- Outlet of an upright gas heater: it narrows the heater's body to the pipe below and holds a temperature probe's well where the hot gas has mixed.
- Datum: the lower end, on the axis.
- Below: 50.8 x 1.6 mm tube. The tool that makes this joint clamps on 20 mm of straight tube end.
- Above, at 100 mm: the heater's body, 168.3 mm outside with a 3.4 mm wall.
- The well enters square to the axis at 38 mm. Its stem is 11.8 mm in diameter and 55 mm long, behind a shoulder 20 mm in diameter. The tip must cross the axis without touching the far wall.
- 14 bar design pressure, up to 280 °C; nitrogen with up to 5% hydrogen, at 1 ppb purity.
- Make 20 a year.

In 100 mm of height this part has to be a reducer, a tube end and a seat for the well. Turning all three from one piece of 316L saves welds in the hot zone, and 20 a year don't pay for a forming tool.

The lower 20 mm is plain 50.8 x 1.6 mm tube for the orbital welding head. Above it a collar, 76 mm in diameter and 36 mm long, surrounds the 47.6 mm throat. Its 14.2 mm wall replaces the metal lost to the 12 mm cross hole. The well's 55 mm stem, seated on it, passes the axis by 17 mm and stops 6.8 mm short of the far wall.

The short height makes the cone steep, 57° from the axis. It is therefore 7.7 mm thick, against 3.4 mm in the body: 1.4 x 80.75 / (7.7 x cos 57°) = 27 MPa at the wide end. Bending at that corner comes on top and is still to be calculated. The rim thins to 3.4 mm to match the body for welding.

The model, in build123d:

```python
"""Preheater cone. The origin is on the axis at the upper end; the lower end, the brief's datum, is at z = -100."""

from types import SimpleNamespace as Sizes
from build123d import *

BRANCH = Sizes(d=50.8, wall=1.6, elbow=121, tee=73)
PREHEATER = Sizes(d=168.3, wall=3.4, cone=100, rim=14, shell=1200, flange=280, flange_t=25, circle=241.3, bolts=8, bolt=20, lagged=330, bands=(400, 950))
THROAT = Sizes(d=76, stub=20, collar=36)  # the cone's weld end, and above it the collar that takes the outlet well
OUTLET_WELL = Sizes(tip=11.8, d=20, inside=55)
OUTLET_PORT = Pos(0, 0, THROAT.stub + THROAT.collar / 2 - PREHEATER.cone) * Rot(0, 0, 135) * Rot(0, 90, 0)
CUT = Mode.SUBTRACT


def rod(d, z0, z1, *spots, mode=Mode.ADD):
    with Locations(*spots or [(0, 0)]), Locations((0, 0, (z0 + z1) / 2)):
        Cylinder(d / 2, abs(z1 - z0), mode=mode)


def bore(d, z0, z1, *spots):
    rod(d, z0, z1, *spots, mode=CUT)


def outline(points, plane=Plane.XY):
    with BuildSketch(plane) as face:
        Polygon(*points, align=None)
    return face.sketch


def turn(*points, mode=Mode.ADD):
    """Revolves a profile of (diameter, z) about z."""
    revolve(outline([(d / 2, z) for d, z in points], Plane.XZ), Axis.Z, mode=mode)


def inner(size):
    return size.d - 2 * size.wall


v, w = PREHEATER, OUTLET_WELL
low, high = THROAT.stub - v.cone, THROAT.stub + THROAT.collar - v.cone
with BuildPart() as p:
    turn((inner(BRANCH), -v.cone), (BRANCH.d, -v.cone), (BRANCH.d, low), (THROAT.d, low), (THROAT.d, high), (v.d, -v.rim), (v.d, 0),
         (inner(v), 0), (inner(v), 7 - v.rim), (inner(BRANCH), high))
    bore(w.tip + 0.2, 0, THROAT.d, OUTLET_PORT)

result = p.part
```
